Please design the fixed axle for a belt's return wheel; 1000 a year.

All distances are from the rear face of the aluminium block that holds it. The block has an 8 mm reamed bore, which opens at the rear into a counterbore 11 mm wide and 1.8 mm deep and ends in front at 10.7 mm. The rear face slides along a covered space, so nothing may stand out of it.

The wheel has two ball bearings with 6 mm bores. Their inner rings, with a sleeve between them, fill 13.0 to 30.0 mm, and must be kept there from both sides. The wheel is fitted from the front, and comes off again if a bearing wears. A carriage passes in front at 40 mm.

The belt pulls sideways with 110 N at 20.6 mm, always in the same direction. The axle does not turn. Indoors, dry.

One clamping in a lathe makes all the steps concentric, and free-cutting steel 11SMnPb30 turns cleanly. The shaft is tumbled and blackened.

It is pressed in from the rear. A head 10 mm wide and 1.5 mm high lands on the counterbore's floor, 1.8 mm below the rear face, and so fixes the shaft's depth. The head's back stays 0.3 mm below the rear face. The 8.03 mm seat grips the 8 mm bore over 8.9 mm. It then runs on to a shoulder at 13.0 mm, where the first inner ring rests.

The journal is 5.99 mm, so the bearings slide on. Just past them is a groove, 4 mm across and 0.8 mm wide, for a 0.7 mm clip that comes off without force.

The highest bending stress is at the shoulder: 110 N x 7.6 mm = 836 N mm, or 40 MPa in 5.99 mm, before the corner's notch effect. That is low for steel under a steady pull. The groove lies beyond both bearings and carries no bending. The tip ends at 32.5 mm, clear of the carriage.

The part in build123d (millimetres):

```python
"""Idler shaft. It stands on the back of its head, at z = 0, with z toward the front: 0.3 mm less than the distances from the block's rear face."""

from build123d import *

BACK = -20
SHAFT_L = 30
PULLEY_FACE = 16.4
PULLEY_HUB = 8
PULLEY_FLANGE_T = 1.2
IDLER_FLANGE_T = 1.2
IDLER_LIP = 1.8
IDLER_BEARING = (6, 13, 5)  # 686
TENSIONER_T = 8
BELT_Z = BACK + SHAFT_L - PULLEY_HUB - PULLEY_FLANGE_T - PULLEY_FACE / 2
IDLER_L = PULLEY_FACE + 2 * IDLER_FLANGE_T
ON_BASE = (Align.CENTER, Align.CENTER, Align.MIN)


def disc(d, zs, at=(0, 0), mode=Mode.ADD):
    with Locations((*at, min(zs))):
        Cylinder(d / 2, abs(zs[1] - zs[0]), align=ON_BASE, mode=mode)


SHAFT_SEAT = 8
SHAFT_HEAD = (10, 1.5)
IDLER_BOTTOM = BELT_Z - IDLER_L / 2
TENSIONER_BACK = BACK - TENSIONER_T
SHAFT_BOTTOM = TENSIONER_BACK + 0.3
SHAFT_SHOULDER = IDLER_BOTTOM + IDLER_LIP - SHAFT_BOTTOM
CLIP_GROOVE = (4, 0.8)
SHAFT_GROOVE = IDLER_BOTTOM + IDLER_L - SHAFT_BOTTOM
IDLER_SHAFT_L, SHAFT_PRESS_D, JOURNAL_D = SHAFT_GROOVE + 2.5, SHAFT_SEAT + 0.03, IDLER_BEARING[0] - 0.01

with BuildPart() as shaft:
    disc(SHAFT_HEAD[0], (0, SHAFT_HEAD[1]))
    disc(SHAFT_PRESS_D, (0, SHAFT_SHOULDER))
    disc(JOURNAL_D, (0, SHAFT_GROOVE))
    disc(CLIP_GROOVE[0], (0, IDLER_SHAFT_L))
    disc(JOURNAL_D, (SHAFT_GROOVE + CLIP_GROOVE[1], IDLER_SHAFT_L))
    rims = shaft.edges().filter_by(GeomType.CIRCLE)
    chamfer([rims.sort_by(Axis.Z)[-1], rims.filter_by_position(Axis.Z, SHAFT_SHOULDER - 0.1, SHAFT_SHOULDER + 0.1).sort_by(SortBy.RADIUS)[-1]], 0.3)

result = shaft.part
```
